A robot arm rides along a floor track on this deck, which joins it to the guides and drive; 100 are needed a year, for indoor use with oil about. Measured from the arm's vertical axis, with y along the track, it takes the arm's base on M20 screws at x ±230, y ±200 and 12 mm pins at (178, −212) and (−178, 212); four guide blocks, 70 mm wide, at x ±225, y −360 and 330, each with M8 threads on a 50 mm square and an oil port 48 mm toward −y; a gearbox at (344.75, −520) with a 110 mm spigot and M12 screws on a 140 mm square, adjustable by 0.75 mm either way; and a cable-tow plate on M8 screws at x ±125, y 345 and 395. It bears 8 kN m of tipping in work, 11 kN from the rack, and 14 kN on each of two buffers at x ±235 on either end; small fittings follow the deck.

The deck must pass a tipping moment from four base screws to four blocks and keep the blocks in one plane. One flat S235 plate does that without welds that would warp it. It is flame-cut from slightly thicker plate, then ground flat on both faces to 40 mm, because the heat of cutting would warp a plate ground beforehand, and last bored, drilled and tapped.

The base screws lie only 5 mm from the block lines, so the plate bends mainly along the track. With 8.7 kN at each screw, a 300 mm half-width sees 1.33 kN m / 80,000 mm³ = 17 MPa at 40 mm thickness. That thickness also gives the M20 threads two diameters and leaves metal round the M10 buffer threads in the end faces.

The deck is 600 mm wide, with one ear out to x 435 under the gearbox. The gearbox bore is 111.5 mm, which leaves the 0.75 mm of adjustment. Block screws are sunk 10 mm. Reamed 8 mm holes at x 264 take pins that square the right-hand blocks, and 6 mm holes lead oil down to the ports.

The model, in CadQuery:

```python
"""Carriage."""

import math
import cadquery as cq

DECK_Z = 400  # height of the carriage's top over the floor; in this program the top is z = 0
WIDE_PLAY = 0.02  # a seat over 100 is milled round, to the middle of H7
LEAD_IN = 0.6
PITCH = {5: 0.8, 6: 1, 8: 1.25, 10: 1.5, 12: 1.75}
CLEAR = {8: 9}
SPOT = {8: 15}
POINT = math.tan(math.radians(20))  # a 140 degree drill point


def grid(us, vs):
    return [(u, v) for u in us for v in vs]


def about(centre, points):
    return [(centre[0] + u, centre[1] + v) for u, v in points]


def square(size):
    return grid((-size / 2, size / 2), (-size / 2, size / 2))


def tapped(plane, at, m, depth, pitch=None):
    """Blind threaded holes, with the tap drill's hole under each thread."""
    pitch = pitch or PITCH[m]
    r = round(m - pitch + 0.001, 1) / 2
    deep = depth + 2 * pitch
    profile = [(0, 0), (m / 2, 0), (m / 2, -depth), (r, -depth), (r, -deep), (0, -deep - r * POINT)]
    tool = cq.Workplane("XZ").polyline(profile).close().revolve(360, (0, 0, 0), (0, 1, 0)).val()
    return plane.pushPoints(at).eachpoint(lambda loc: tool.moved(loc), True)


BASE_BOLTS = grid((-230, 230), (-200, 200))  # four M20
BASE_PINS = [(178, -212), (-178, 212)]
LOCATING_SHANK = 12
RAIL_X = 225
RACK_X = 283
RACK_PITCH = 10
RACK_LINE = RACK_X + 14  # pitch line
BUFFER_X = 235
BUFFER_Z = 380
DECK_T, DECK_HALF, DECK_NEAR, DECK_FAR = 40, 300, -720, 420
GUARD_X = 435
TRACK_PINION_TEETH, FELT_PINION_TEETH = 30, 18
DRIVE_AT = (RACK_LINE + RACK_PITCH / math.pi * TRACK_PINION_TEETH / 2, -520)
DECK = [
    (-DECK_HALF, DECK_NEAR),
    (DECK_HALF, DECK_NEAR),
    (DECK_HALF, -625),
    (GUARD_X, -605),
    (GUARD_X, -435),
    (DECK_HALF, -340),
    (DECK_HALF, DECK_FAR),
    (-DECK_HALF, DECK_FAR),
]
BLOCKS = grid((-RAIL_X, RAIL_X), (-360, 330))
BLOCK_SCREWS = square(50)
GEARBOX_SCREWS = square(140)
APRON_SCREWS = grid((-280, -100, 100, 280), (-DECK_T / 2,))
BUFFER_SCREWS = grid((-BUFFER_X, BUFFER_X), (BUFFER_Z - DECK_Z,))
TOW_SCREWS = grid((-125, 125), (345, 395))
DECK_CLAMPS, HOSE_CLIPS = [(-290, 290), (-290, -80)], [(-120, -420), (20, -630)]
FELT_AT = (RACK_LINE + RACK_PITCH / math.pi * FELT_PINION_TEETH / 2, -400)
BLOCK_PORT = (0, -48)
OIL_WAYS = about(BLOCK_PORT, BLOCKS)  # down to the top port in each block's end cap
OIL_CLIPS = [(-200, -655)] + grid((-274, 274), (-280, 70))
DATUM_PINS = [(RAIL_X + 39, y + v) for _, y in BLOCKS[2:] for v in (-25, 25)]  # the right blocks' reference sides lie against them
MESH_SETTING = 0.75  # the gearbox slides this far either way, to set the pinion's backlash
DRIVE_BORE = 110 + 2 * MESH_SETTING + WIDE_PLAY
MANIFOLD_AT, MANIFOLD_SCREWS = (235, -685), [(-48, 0), (48, 0)]
DECK_DRAINS = grid((-110, 110), (140,))  # under the base
GUARD_SCREWS = grid((-40, 40), (-DECK_T / 2,))
SWITCH_Y, SWITCH_SCREWS = 138, grid((-DECK_T / 2,), (-10, 10))

# the deck and its through holes
carriage = (
    cq.Workplane("XY")
    .polyline(DECK)
    .close()
    .extrude(-DECK_T)
    .edges("|Z")
    .fillet(10)
    .pushPoints(BASE_BOLTS)
    .hole(20)
    .pushPoints([DRIVE_AT])
    .cskHole(DRIVE_BORE, DRIVE_BORE + 2 * LEAD_IN, 90)
    .pushPoints([p for c in BLOCKS for p in about(c, BLOCK_SCREWS)])
    .cboreHole(CLEAR[8], SPOT[8], 10)
    .pushPoints(DATUM_PINS)
    .hole(8)
    .pushPoints(BASE_PINS)
    .hole(LOCATING_SHANK)
    .pushPoints([FELT_AT])
    .hole(10)
    .pushPoints(OIL_WAYS + DECK_DRAINS)
    .hole(6)
)

# threads in the top
top = cq.Workplane("XY")
clips = DECK_CLAMPS + HOSE_CLIPS + OIL_CLIPS + about(MANIFOLD_AT, MANIFOLD_SCREWS)
carriage = (
    carriage.cut(tapped(top, about(DRIVE_AT, GEARBOX_SCREWS), 12, 24))
    .cut(tapped(top, TOW_SCREWS, 8, 16))
    .cut(tapped(top, clips, 6, 14))
    .cut(tapped(top, OIL_WAYS, 8, 10, pitch=1))
)

# threads in the ends and sides
near = cq.Workplane("XZ", origin=(0, DECK_NEAR, 0))
far = cq.Workplane("ZX", origin=(0, DECK_FAR, 0))
right = cq.Workplane("YZ", origin=(GUARD_X, DRIVE_AT[1], 0))
left = cq.Workplane("ZY", origin=(-DECK_HALF, SWITCH_Y, 0))
carriage = (
    carriage.cut(tapped(near, APRON_SCREWS + BUFFER_SCREWS, 10, 20))
    .cut(tapped(far, [(z, x) for x, z in BUFFER_SCREWS], 10, 20))
    .cut(tapped(right, GUARD_SCREWS, 6, 16))
    .cut(tapped(left, SWITCH_SCREWS, 5, 12))
)

result = carriage
```
